Inside a fire nozzle's barrel a baffle has to be held on the centre line. The barrel has a 58 mm bore. From behind, a recess 70 mm across and 12 deep ends on a shoulder at that bore, and a flat rubber gasket, 60 by 75 mm, closes the recess when the nozzle is screwed to its pipe. The baffle's stem is 20 mm across, stands on the downstream side of your part and has an M10 thread. The water passes at 40 L/s, and the narrowest place must remain the 960 mm² gap at the baffle. The supply may reach 16 bar, which pulls the baffle downstream with about 4.2 kN. Twelve a year, in dirty water.

The water pulls downstream, so the shoulder can take the whole force and the gasket only has to keep the part in. A ring 69.7 mm outside and 58 inside fills the 12 mm recess without narrowing the bore.

Four arms, each 6 mm wide, join it to a 22 mm hub with an 11 mm hole for the baffle's screw. Each arm carries about 1.06 kN over 18 mm. Even as a plain cantilever, 12 mm deep in the direction of flow, it sees 132 MPa, which 304 bears.

Hub and arms leave about 1,830 mm² open, nearly twice the baffle's gap, so they do not throttle the jet. The shape is the same right through, so it is laser-cut from 12 mm plate, and the hole is drilled.

The model, in CadQuery:

```python
"""Jet spider. Holds the baffle in the stream; the gasket traps it in the barrel.
z points downstream: the gasket's side is at z = 57, and the barrel's shoulder at z = 69"""

import cadquery as cq

JET_BORE = 58
JET_SPIDER = (70, 57, 69)


seat, rear, front = JET_SPIDER
profile = (
    cq.Sketch()
    .circle(seat / 2 - 0.15)
    .circle(JET_BORE / 2, mode="s")
    .circle(11)
    .rect(JET_BORE + 2, 6)
    .rect(6, JET_BORE + 2)
    .circle(11 / 2, mode="s")
    .clean()
)
spider = (
    cq.Workplane("XY", origin=(0, 0, rear))
    .placeSketch(profile)
    .extrude(front - rear)
)

result = spider
```
